This part forms the socket that a dental motor plugs into several times a day. Sizes in mm, z from the handpiece's rear face, angles from the light guide.

- Motor spigot: 9.9 bore, reaching z 32. Its catch drops in a groove at z 2.3 to 3.2; you form the front side.
- Outer sleeve: bore 11.5 to z 5.5, then 14.6.
- Housing: bore 11.5, from z 33.5 to 38.2. A 2 mm pin locks you to it at z 35.7, 120°.
- Two 0.8 tubes, bent at 1.4 radius, take water at z 11 and air at z 15, at 2.5 bar. They sit on the 180° side, 1.15 either side of centre, then run forward at radius 6.5. They must not touch the spigot's rings.
- A light guide, 3 wide, passes at 0°, no nearer the axis than 6.1.
- Cooling air must escape between z 32 and 33.5.

Steam at 134 °C. 10,000 a year.

Daily plugging, steam and leak-tight tubes point to stainless 303, turned from bar, milled, drilled in a jig and passivated. The tubes are soldered in.

The body is a plain tube, 11.47 outside and 9.9 inside. It starts at z 3.2, so its end face is the catch groove's front side, and enters the housing by 4.5 mm.

A 0.8 mm wall cannot hold a tube, so a boss of 14.4 mm stands round both ports. Each port is a 0.85 mm hole at 45° to the axis, which turns the flow forward, so a single 45° bend brings the tube into line. A ball-milled cup at its mouth lets the drill start square and clears the bend.

From each cup a 1.6 mm way runs forward. The tube lies on its floor, 6.1 mm from the axis, which keeps the tube's end about 0.1 mm back from the socket. A 3.2 mm wide channel in the boss, with its floor at the same height, lets the light guide pass.

Two 1 mm vents at z 32.7 open just ahead of the spigot.

The spigot's rings slide past both ports at every plugging. Left sharp, the front lip of each port would be a 45° edge that cuts them, so both mouths in the socket have a 0.1 mm radius, polished before the tubes go in.

CAD program (CadQuery, mm):

```python
"""Socket liner. Here z = 0 is its own rear end, 3.2 mm ahead of the handpiece's rear face."""

from math import cos, radians, sin, sqrt, tan
import cadquery as cq

LEAD_IN = 0.2
SLIP = 0.03
BOND = 0.05
SOCKET_D, LATCH_AT, LATCH_W = 9.9, 2.3, 0.9
WATER_AT, AIR_AT = 11, 15
HOUSING_AT = 33.5
LINER_SEAT = 11.5
KEY_AT = 35.7
KEY_ANGLE = 120
KEY_D = 2
LINER_AT, LINER_IN = LATCH_AT + LATCH_W, 4.5
LINER_L = HOUSING_AT + LINER_IN - LINER_AT
BOSS_AT, BOSS_D, BOSS_PAST_PORT = 8.5, 14.4, 3.2
PORT_SLANT, WAY_W = 45, 1.6
CUP_OUT = 2.7
LIP_R = 0.1
VENT_AT, VENT_D = 32.7, 1
TUBE_D = 0.8
TUBE_Y = 1.15
RUN_R = 6.5
CHANNEL_W = 3.2
FLOOR_R = RUN_R - TUBE_D / 2


def radial(angle, z):
    """The plane that looks away from the axis there, with its x along the axis."""
    return cq.Plane((0, 0, z), (0, 0, 1), (cos(radians(angle)), sin(radians(angle)), 0))


SPRAY = [("water", WATER_AT, -TUBE_Y), ("air", AIR_AT, TUBE_Y)]
PORT_R = sqrt((SOCKET_D / 2) ** 2 - TUBE_Y ** 2)
PORTS = [cq.Plane((-PORT_R, y, at - LINER_AT), (0, 1, 0), (-tan(radians(PORT_SLANT)), 0, 1)) for _, at, y in SPRAY]

d = LINER_SEAT - SLIP
boss = (
    cq.Workplane("XY", origin=(0, 0, BOSS_AT - LINER_AT))
    .circle(BOSS_D / 2)
    .extrude(AIR_AT + BOSS_PAST_PORT - BOSS_AT)
)
liner = (
    cq.Workplane("XY")
    .circle(d / 2)
    .extrude(LINER_L)
    .union(boss)
    .faces(">Z")
    .workplane()
    .hole(SOCKET_D)
    .faces("<Z")
    .edges()
    .chamfer(LEAD_IN)
    .faces(">Z")
    .edges(cq.selectors.RadiusNthSelector(1))
    .chamfer(LEAD_IN)
)

# cradles the light guide
channel = cq.Workplane("XY").box(BOSS_D, CHANNEL_W, LINER_L, centered=(False, True, False))
liner = liner.cut(channel.translate((FLOOR_R, 0, 0)))

for port in PORTS:
    cup = port.toWorldCoords((0, 0, CUP_OUT))
    # the tubes lie in ways, which keep their ends out of the socket
    way = (
        cq.Workplane("XY", origin=(-FLOOR_R - WAY_W, cup.y, cup.z))
        .slot2D(2 * WAY_W, WAY_W)
        .extrude(BOSS_D)
    )
    # a cup starts the port's drill square, and clears the tube's bend
    outward = cq.Plane(cup, (0, 1, 0), (-1, 0, 0))
    cup_end = cq.Workplane(outward).sphere(WAY_W / 2)
    cup_mouth = cq.Workplane(outward).circle(WAY_W / 2).extrude(WAY_W)
    drill = cq.Workplane(port).circle((TUBE_D + BOND) / 2).extrude(CUP_OUT, both=True)
    liner = liner.cut(way).cut(cup_end).cut(cup_mouth).cut(drill)
    # the spigot's rings slide over the port's lip in the socket; polished before the tubes go in
    liner = liner.edges(cq.selectors.NearestToPointSelector(port.origin.toTuple())).fillet(LIP_R)

# the motor's cooling air passes under the sleeve and out at the seams
vent = cq.Workplane(radial(90, VENT_AT - LINER_AT)).circle(VENT_D / 2).extrude(d, both=True)
key = cq.Workplane(radial(KEY_ANGLE, KEY_AT - LINER_AT)).circle(KEY_D / 2).extrude(d)

result = liner.cut(vent).cut(key)
```
